- Job: opens and shuts a glass solvent valve. A knob moves it 6 mm along its axis; it must not turn on its seat.
- Datum: z along the bore, toward the knob; valve shut.
- Seat: 30 degree glass cone, 4 mm wide at z = −6 and 5.5 at −3.2.
- Bore: 12 mm, from z = 1.3 to 40. A 6 mm side port is centred at 9.5.
- Seal: O-ring 8.5 × 2, centred at 22.5.
- Knob: its web pushes at z = 44, round an 8 mm hole. Four spring hooks, 6.2 mm between them, end at 54.5 and pull from behind. The bore before them narrows from 8 to 7.3 mm.
- A cap closes the knob at z = 57.5.
- 80 N push, 20 N pull.
- Acetone, dichloromethane, acids; no grease. Used from 5 °C.
- 5,000 a year.

PTFE resists all these liquids, slides dry and beds into a glass seat. It does not melt into a mould, so the piece is turned from rod. Cone, land and groove are cut in one chucking to keep them true.

The cone has the seat's angle and overlaps it at both ends, from 2.5 to 6 mm. The 11.8 mm land fills the bore from z = 7.5 with 0.1 mm a side. At full lift it starts 1 mm past the port, so hardly any liquid stays behind.

The groove is 8.7 mm across and 2.7 wide. It squeezes the ring about 17% and is about 70% full.

Behind the land the shank is only 6 mm thick. At 80 N it carries 2.8 MPa and gives a little, which keeps the seat pressed as things cool.

A 10 mm collar takes the web's push. The head is a 7.2 mm barb, tapered to spread the hooks, which catch it by 0.5 mm a side. It has 0.25 mm of play, so it swivels.

The model, in CadQuery:

```python
"""Plunger."""

from math import radians, tan
import cadquery as cq

BORE_D = 12
THROAT_D = 4
SEAT_Z = -6
SEAT_ANGLE = 15
LAND_D = 11.8
RING_Z = 22.5
GROOVE_D, GROOVE_W, EDGE_BREAK = 8.7, 2.7, 0.2  # the ring is squeezed 12 to 20% over its tolerances
TIP_D, NOSE_D = 2.5, 6
LAND_Z, LAND_END = 7.5, 28  # fully open, the land starts 1 mm past the port, on the knob's side
PIN_D, COLLAR_D, COLLAR_H = 6, 10, 3
BARB_D, BARB_L, BARB_LAND, PLAY = 7.2, 2.25, 1, 0.25  # the play lets the spread hooks drop in behind the barb
KNOB_Z = 25.5
WEB_Z = 18.5
WEB_T = 2.5
FINGER_L = 8
FLOOR_Z = WEB_Z + WEB_T
FINGER_END = FLOOR_Z + FINGER_L
SHOULDER_Z = KNOB_Z + WEB_Z
BARB_Z = KNOB_Z + FINGER_END + PLAY


def slope(degrees):
    return tan(radians(degrees))


def seat_z(d):
    """Where the seat's cone has that diameter."""
    return SEAT_Z + (d - THROAT_D) / 2 / slope(SEAT_ANGLE)


PLUNGER_FRONT = [
    (TIP_D / 2, seat_z(TIP_D)), (NOSE_D / 2, seat_z(NOSE_D)),  # closing cone
    (NOSE_D / 2, LAND_Z - 3), (LAND_D / 2, LAND_Z), (LAND_D / 2, LAND_END),
]
PLUNGER_SHANK = [(PIN_D / 2, LAND_END), (PIN_D / 2, SHOULDER_Z - COLLAR_H)]
PLUNGER_COLLAR = [(COLLAR_D / 2, SHOULDER_Z - COLLAR_H), (COLLAR_D / 2, SHOULDER_Z - EDGE_BREAK), (COLLAR_D / 2 - EDGE_BREAK, SHOULDER_Z)]
PLUNGER_PIN = [(PIN_D / 2, SHOULDER_Z), (PIN_D / 2, BARB_Z)]
PLUNGER_BARB = [(BARB_D / 2, BARB_Z), (BARB_D / 2, BARB_Z + BARB_LAND), (PIN_D / 2 - EDGE_BREAK, BARB_Z + BARB_L)]


def section(profile):
    """The sketch between a profile and the z axis."""
    ends = [(0, profile[-1][1]), (0, profile[0][1])]
    return cq.Workplane("XZ").polyline(profile + ends).close()


plunger = section(PLUNGER_FRONT + PLUNGER_SHANK + PLUNGER_COLLAR + PLUNGER_PIN + PLUNGER_BARB).revolve(360, (0, 0), (0, 1))

# O-ring groove
groove = (
    cq.Workplane("XY", origin=(0, 0, RING_Z))
    .circle(BORE_D / 2)
    .circle(GROOVE_D / 2)
    .extrude(GROOVE_W / 2, both=True)
)
plunger = plunger.cut(groove)

rims = cq.selectors.BoxSelector((-1, -1, RING_Z - GROOVE_W), (1, 1, LAND_END + 1))
plunger = plunger.edges("%CIRCLE").edges(rims).edges(cq.selectors.RadiusNthSelector(-1)).chamfer(EDGE_BREAK)

result = plunger
```
